Please design the coloured cover for the right front of a robot mower. It makes the machine easy to spot in the grass and roofs the inner edge of the wheel.

Coordinates in mm from the lawn under the middle of the drive axle: x to the rear, y to the right, z up. The housing has a walled plinth from x = -122 to -24 and y = 62 to 160. The top of its wall rises evenly from about z = 196 in front to 227 at the rear. Three 3.5 mm screws come up through the housing at (-40, 78), (-40, 130) and (-78, 141); the housing's seats for this part's bosses are there at z = 210, 210 and 204. The screws are 16 mm long and their heads bear 6.5 mm below those seats, so 9.5 mm of each stands out. The tyre has a radius of 110 about the axle at z = 110, and its inner face is at y = 173.

Stay between y = 45 and 195. Full sun, hosing, knocks from branches. 50,000 a year.

It is a skin that carries little load but sits in full sun, so I mould it in orange ASA, which keeps its colour without paint. The wall is 2.5 mm thick.

The inner facet follows the slope of the plinth and clears its wall by about 0.7 mm. From there an outer facet turns up toward the wheel and reaches y = 190, over the tyre's inner edge. Turning up gives room: the rim stays about 15 mm above the lugs. A steeper facet closes the front.

The edge is only 7 mm deep all round. That stiffens the skin, while the plinth fills the space beneath the inner facet. Beside the wheel the plinth's wall stays 9 to 16 mm below the outer facet, so the skin is open there, and only the boss at (-78, 141) props the outer facet. Whether it stands a branch's knock at that edge is still to be tried on moulded parts, cold ones too. If it cracks, it needs a rib under the skin, 1.5 mm thick at its root, that ends 0.7 mm above the plinth's wall and comes to rest on it.

No screw shows, as all three enter bosses from below, with 11 mm deep pilot holes. Two tabs, 14 mm wide, reach down behind the plinth's rear wall. They stand about 0.8 mm off it, while the screws have only 0.25 mm of play all round in the housing's 4 mm holes. So the screws keep the wing from sliding, and the tabs catch it on its way forward only if a screw or a boss gives.

The part in CadQuery (millimetres):

```python
"""Right wing."""

import math
import cadquery as cq

THIN_WALL = 2.5
DRAFT = 1
RIB_DRAFT = 0.5
PILOT = {2.9: 2.3, 3.5: 2.8, 4.2: 3.3}  # cored holes for thread-forming screws
BOSS = {2.9: 6.5, 3.5: 7.5, 4.2: 8.6}
TOP_Z = 210
WING_PLAN = [(-143, 50, 5), (-26, 50, 16), (-4, 66, 16), (-2, 160, 8), (-15, 182, 6), (-97, 190, 10), (-135, 167, 6), (-143, 100, 20)]
WING_INNER, WING_OUTER, WING_FRONT = ((-6, 159, 238), 0.315, 0.03), ((-6, 159, 238), 0.17, 0.375), ((-99, 188, 233), 1.17, -0.16)
WING_RIM = 7
WING_TABS = (90, 118)
WING_TAB_W = 14
WING_TAB_Z = 218.5
WING_SCREWS = [(-40, 78, TOP_Z), (-40, 130, TOP_Z), (-78, 141, 204)]


def lean(height, draft):
    return abs(height) * math.tan(math.radians(draft))


def rect(x, y, length, width, radius):
    return [(x + i * length / 2, y + j * width / 2, radius) for i, j in ((-1, -1), (1, -1), (1, 1), (-1, 1))]


def outline(corners, z, inset):
    """A closed wire at z: the convex, anticlockwise outline moved inward, its corners rounded about the same centres."""
    points = [cq.Vector(x, y, z) for x, y, _ in corners]
    bends = []
    for k, point in enumerate(points):
        a = (point - points[k - 1]).normalized()
        b = (points[(k + 1) % len(points)] - point).normalized()
        turn = a.getAngle(b)
        at = point + cq.Vector(-a.y - b.y, a.x + b.x, 0) * (inset / (1 + a.dot(b)))
        radius = corners[k][2] - inset
        run, rise = radius * math.tan(turn / 2), radius * (1 / math.cos(turn / 2) - 1)
        bends.append((at - a * run, at + (b - a).normalized() * rise, at + b * run))
    edges = []
    for bend, following in zip(bends, bends[1:] + bends[:1]):
        edges.append(cq.Edge.makeThreePointArc(*bend))
        edges.append(cq.Edge.makeLine(bend[-1], following[0]))
    return cq.Wire.assembleEdges(edges)


def prism(corners, z0, z1, draft=DRAFT, inset=0):
    """The outline at z0, drawn to z1 with draft."""
    wires = [outline(corners, z0, inset), outline(corners, z1, inset + lean(z1 - z0, draft))]
    return cq.Workplane(obj=cq.Solid.makeLoft(wires, True))


def boss(x, y, screw, face, root):
    r, height = BOSS[screw] / 2, root - face
    return cq.Workplane(obj=cq.Solid.makeCone(r, r + lean(height, DRAFT), height, cq.Vector(x, y, face)))


def pilot(x, y, screw, face, depth, draft=0.25):
    """The cored hole for a thread-forming screw, with its lead-in."""
    r = PILOT[screw] / 2
    return (
        cq.Workplane("XZ")
        .polyline([(0, 0), (r + 0.4, 0), (r, 0.6), (r - lean(depth, draft), depth), (0, depth)])
        .close()
        .revolve(360, (0, 0, 0), (0, 1, 0))
        .translate((x, y, face))
    )


def below(facet, drop=0):
    """All that lies under a sloping plane, lowered by drop measured square to it."""
    origin, along_x, along_y = facet
    plane = cq.Plane(origin=origin, xDir=(1, 0, along_x), normal=(-along_x, -along_y, 1))
    return cq.Workplane(plane).workplane(offset=-drop).rect(900, 900).extrude(-500)


def wing_body(inset, drop):
    return (
        prism(WING_PLAN, 175, 255, inset=inset - 0.8)
        .intersect(below(WING_INNER, drop).union(below(WING_OUTER, drop)))
        .intersect(below(WING_FRONT, drop))
    )


part = wing_body(0, 0).cut(wing_body(THIN_WALL, THIN_WALL)).cut(wing_body(-5, WING_RIM))

inside = [boss(x, y, 3.5, z, 250) for x, y, z in WING_SCREWS]
inside += [prism(rect(-22.5, y, 2, WING_TAB_W, 0.5), WING_TAB_Z, 250, -RIB_DRAFT) for y in WING_TABS]
for feature in inside:
    part = part.union(feature.intersect(wing_body(1, 1)))

for x, y, z in WING_SCREWS:
    part = part.cut(pilot(x, y, 3.5, z, 11))

result = part
```
